A parked helicopter of 75 kg needs a place on each front leg where the crew can catch a line.

- Leg: a 28 mm round tube with two M5 bolts through it, one 44 mm above the other. The lower bolt is the datum.
- The line or its eye is up to 20 mm thick. It pulls level and forward.
- Two such points share the aircraft's weight as a pull: 370 N each.
- A slack line must fall clear by itself, so that it is never carried into the air.
- The part may stand up to 70 mm ahead of the leg, and must stay above the skid, 22 mm below the datum.
- Wet grass, mud, stones.
- 60 a year.

A slack line has to drop away, so the mouth opens downward. A forward pull holds the line against the front arm. The limit is plain: a line pulled steeply down slips out.

The part is flat, cut by laser from 4 mm 7075 and tumbled to take off the sharp edges. Its shank is 16 mm wide and lies against the leg, with two 5.5 mm holes 44 mm apart. A 9 mm hole lies between them.

The throat is 30 mm round, and the way in is at least 26 mm wide, which passes a 20 mm eye. The front arm reaches 53 mm ahead of the bolts.

The crown is the weak place. It is 9 mm deep, with the pull about 19.5 mm below its middle: 370 N × 19.5 mm / 54 mm³ = 134 MPa as a straight bar. The tight bend, 15 mm in radius inside and 24 mm outside, raises this by 18% at the inner edge, to 158 MPa; 10 MPa of direct pull makes it 168 MPa. 7075-T6 carries that with a wide margin, even with scratches from stones.

The part in FreeCAD (millimetres):

```python
"""Hook. X runs aft and Y up the leg, from the skid's axis: the lower bolt, the brief's datum, is at (0, 36)."""

import math

import FreeCAD as App
import Part
from FreeCAD import Vector

HOOK_SCREWS, HOOK_THICK = (36, 80), 4
CLEAR = {3: 3.4, 4: 4.5, 5: 5.5, 6: 6.6, 8: 9}


def outline(points):
    """A face through points (x, y), or (x, y, radius) where the corner is round."""
    corners = [Vector(p[0], p[1], 0) for p in points]
    bends = []
    for i, p in enumerate(points):
        corner = corners[i]
        if len(p) > 2:
            radius = p[2]
            back = (corners[i - 1] - corner).normalize()
            ahead = (corners[(i + 1) % len(corners)] - corner).normalize()
            half = back.getAngle(ahead) / 2
            start = corner + back * (radius / math.tan(half))
            middle = corner + (back + ahead).normalize() * (radius / math.sin(half) - radius)
            end = corner + ahead * (radius / math.tan(half))
            bends.append((start, middle, end))
        else:
            bends.append((corner,))
    edges = []
    for i, bend in enumerate(bends):
        edges.append(Part.LineSegment(bends[i - 1][-1], bend[0]).toShape())
        if len(bend) > 1:
            edges.append(Part.Arc(*bend).toShape())
    return Part.Face(Part.Wire(edges))


def disc(x, y, radius):
    return Part.makeCylinder(radius, HOOK_THICK, Vector(x, y, 0))


low, high = HOOK_SCREWS
up = Vector(0, 0, HOOK_THICK)

hook = disc(-30, 54, 23)
leg = outline([(-8, low - 9, 7), (8, low - 9, 7), (8, high + 9, 7), (-7, high + 9, 7), (-12, 74, 10), (-26, 72), (-12, 50)])
hook = hook.fuse(leg.extrude(up)).removeSplitter()
hook = hook.cut(disc(-31, 53, 15))
hook = hook.cut(outline([(-42, 20), (-8, 20), (-8, 34), (-16, 53), (-42, 53)]).extrude(up))
for y in (low, high):
    hook = hook.cut(disc(0, y, CLEAR[5] / 2))
hook = hook.cut(disc(-3, 60, 4.5))

result = hook.removeSplitter()
Part.show(result)
```
